- Covers an upright steering motor at each corner of a desert rover and keeps sand and knocks off it.
- Datum: the flat top of the steering housing, on the motor's axis.
- On that face stands a motor flange, 50 mm square with 7 mm corner radii and 8 mm high. The motor above it is 42 mm across and ends 105 mm up.
- The housing offers two M3 threads, 9 mm deep, 39.5 mm either side of the axis.
- A 6 mm motor lead leaves 91 mm up, square to the line of the two threads.
- On the lead's side a box stands 43 mm from the axis, up to 17 mm above the datum.
- Strong sun, air up to 40 °C, dust.
- Comes off with hand tools.
- Four a year.

Four covers a year do not pay for a mould, so the can is printed, in ASA because it stands in the sun. It is printed on its closed end.

The square flange sets the width at the foot. Its rounded corners reach 32.5 mm from the axis, so the bore there is 66 mm, with 0.5 mm to spare. Above the flange the can widens to 72 mm outside with a 2.2 mm wall. Lower down, beside the box, it is 70 mm across, which leaves 8 mm.

It is 112 mm high. The roof is 2.1 mm thick, which leaves 4.9 mm over the motor.

Two ears, 14 mm tall, stand over the threads. An M3 × 20 screw passes each one and still has 6 mm in the metal. The tall ears join the wall over a long seam.

The lead leaves through a 22 × 14 mm opening, centred 90 mm up. Left bare, it would give sand some 270 mm² to blow in by, round the 6 mm lead. So a seal of 1 mm EPDM rubber, which stands the sun, is glued over it from outside with cyanoacrylate. The seal is 34 mm wide and 22 mm high: at least 4 mm of it is glued all round, and its upper edge stays just below the groove near the roof. A 6 mm hole in it, 91 mm up, fits round the lead. A level slit through that hole, 18 mm long, opens for the lead's end when the can goes on or comes off.

The model, in CadQuery:

```python
"""Steering can. The top of the steering housing is at z = BOX_TO, 54 above the origin; STEER_Z and CAN_TOP are heights above the ground."""

import cadquery as cq

BOX_TO = 54
STEER_Z = 399
CAN_D, CAN_TOP, CAN_EAR = 72, 565, 39.5
CLEAR = {3: 3.4, 4: 4.5, 5: 5.5, 6: 6.6, 8: 9, 10: 11}


def make_steering_can():
    top, step = CAN_TOP - STEER_Z, 86
    r = CAN_D / 2
    can = (
        cq.Workplane("XZ")
        .polyline([
            (33, BOX_TO), (35, BOX_TO), (35, step - 1), (r, step),
            (r, top - 11), (r - 0.6, top - 10), (r, top - 9),
            (r, top - 0.6), (r - 0.6, top), (0, top),
            (0, top - 2.1), (r - 2.2, top - 2.1), (r - 2.2, step), (33, step - 1),
        ])
        .close()
        .revolve(360, (0, 0, 0), (0, 1, 0))
    )

    ear = (
        cq.Workplane("XY", origin=(33.5, 0, BOX_TO))
        .box(44 - 33.5, 11, 14, centered=(False, True, False))
        .edges("|Z and >X")
        .fillet(4)
    )
    can = can.union(ear).union(ear.mirror("YZ"))

    screws = (
        cq.Workplane("XY", origin=(0, 0, BOX_TO))
        .pushPoints([(-CAN_EAR, 0), (CAN_EAR, 0)])
        .circle(CLEAR[3] / 2)
        .extrude(14)
    )
    can = can.cut(screws)

    # for the motor's lead; a slit rubber seal, 34 x 22, is glued over it, below the groove
    window = (
        cq.Workplane("XZ", origin=(0, 0, top - 22))
        .rect(22, 14)
        .extrude(CAN_D)
        .edges("|Y")
        .fillet(3)
    )
    return can.cut(window)


result = make_steering_can()
```
